The mains electronics of an air conditioner sit in an open plastic box, and this part closes it against fingers and flame while letting warm air out. The box's upright mouth is 155 wide and 138 high, with 5 mm corner radii and 2.2 walls, into which open-ended slots for cables are cut; from the mouth's centre, posts for 3.5 mm screws stand 66.5 toward the room and 58 up, and 66.5 toward the wall and 58 down. A 122 × 104 circuit board faces the part, centred 9.5 toward the wall and 11 up, the unit's casing leaves at least 11 mm outside, and 200,000 are needed each year.

A flat plate with a rim is enough, and flame-retardant ABS suits it because mains parts lie behind. It is 2 mm thick and has the mouth's outline, so it also closes the open ends of the cable slots.

A lip 2 mm high and 1.2 thick drops inside the box walls with 0.2 mm of play. It lines up the cover and stiffens its edge, so two screws at opposite corners hold it, through 3.8 mm holes. With their heads the cover stands out about 5 mm, well within the 11.

Over the board there are 27 slots, 24 × 2.5 mm, which gives about 1,580 mm² for warm air. At 2.5 mm wide they keep fingers out, and 4.5 mm of plastic stays between rows. The cover has no undercuts and comes from a plain two-part mould.

The part in CadQuery (millimetres):

```python
"""Box cover.

x runs toward the wall, which is at x = 0 (BOX_Y), y runs up from the unit's
underside (BOX_Z), and z runs out of the box from its mouth.
The mouth's centre is at (-98.5, 181, 0).
"""

import cadquery as cq

BOX_Y = (-176, -21)
BOX_Z = (112, 250)
BOX_WALL = 2.2
BOX_POSTS = [(-165, 239), (-32, 123)]
MAIN_AT = (341.5, -89, 192)

(y0, y1), (z0, z1), lip = BOX_Y, BOX_Z, BOX_WALL + 0.2
width, height = y1 - y0, z1 - z0
middle = cq.Workplane("XY", origin=((y0 + y1) / 2, (z0 + z1) / 2, 0))

plate = middle.rect(width, height).extrude(2).edges("|Z").fillet(5)
screw_holes = cq.Workplane("XY").pushPoints(BOX_POSTS).circle(1.9).extrude(2)
vents = (
    cq.Workplane("XY", origin=(MAIN_AT[1], MAIN_AT[2], 0))
    .rarray(30, 7, 3, 9)
    .slot2D(24, 2.5)
    .extrude(2)
)

rim = (
    middle.rect(width - 2 * lip, height - 2 * lip)
    .extrude(-2)
    .edges("|Z")
    .fillet(3)
)
rim_inside = (
    middle.rect(width - 2 * lip - 2.4, height - 2 * lip - 2.4)
    .extrude(-2)
    .edges("|Z")
    .fillet(2)
)

cover = plate.cut(screw_holes).cut(vents).union(rim.cut(rim_inside))

result = cover
```
